- Passes the thrust of a reel's drag wheel to the clutch, and shields the crank shaft's bearing from sand and spray.
- Datum: outer face of the gear housing. The bearing bush stands 2.4 mm out of it, 18.6 mm across.
- Shaft: 12 mm, with flats 9 mm apart. The part turns with it and slides along it.
- Below, a spacer 14.95 mm across pushes back, its end at 4.8 mm under light drag. Above, the drag wheel's flat face lies at 6.0 mm and turns against the part when adjusted.
- All three move in together by 1.1 mm at full drag, and need at least 0.5 mm more for wear.
- Thrust up to 940 N.
- Salt water, sun, sand; 5,000 a year.

The drag wheel rubs on this part under load and both stand in salt water, so I choose black acetal: it slides well on metal and cannot rust. It is moulded in one cavity half round a keyed core, with slight draft on skirt and bore.

A 1.2 mm web fills the space between spacer and wheel. The thrust passes through about 50 mm² of it, so 940 N gives 19 MPa in plain compression, well below what acetal yields at.

The hole has flats 9.2 mm apart, so the sleeve turns with the shaft and slides freely.

The skirt passes over the bush with 0.3 mm all round and covers its end whenever the drag is on. At 4 mm total height, its edge is 0.9 mm off the housing at full drag, which is the reserve for wear.

The model, in CadQuery:

```python
"""Sleeve. Turns with the shaft and sinks with the drag wheel; its skirt passes over the bearing bush.

z = 0 is the skirt's edge, 2 mm out from the housing's face under light drag; z points to the drag wheel.
"""

import cadquery as cq

SHAFT_D = 12
SHAFT_FLATS = 9
SLEEVE_D = 22.4
SLEEVE_H = 4
SLEEVE_WEB = 1.2
SLEEVE_BORE = 19.2


def cone(d0, z0, d1, z1):
    return (
        cq.Workplane("XZ")
        .polyline([(0, z0), (d0 / 2, z0), (d1 / 2, z1), (0, z1)])
        .close()
        .revolve(360, (0, 0, 0), (0, 1, 0))
    )


def double_d(d, flats, height):
    return (
        cq.Workplane("XY")
        .circle(d / 2)
        .extrude(height)
        .intersect(cq.Workplane("XY").rect(2 * d, flats).extrude(height))
    )


def sleeve_bore():
    return (
        cone(SLEEVE_BORE + 0.1, 0, SLEEVE_BORE, SLEEVE_H - SLEEVE_WEB)
        .faces(">Z")
        .edges()
        .fillet(0.3)
        .union(double_d(SHAFT_D + 0.2, SHAFT_FLATS + 0.2, SLEEVE_H))
    )


result = (
    cone(SLEEVE_D, 0, SLEEVE_D - 0.15, SLEEVE_H)
    .faces(">Z")
    .edges()
    .fillet(0.5)
    .cut(sleeve_bore())
)
```
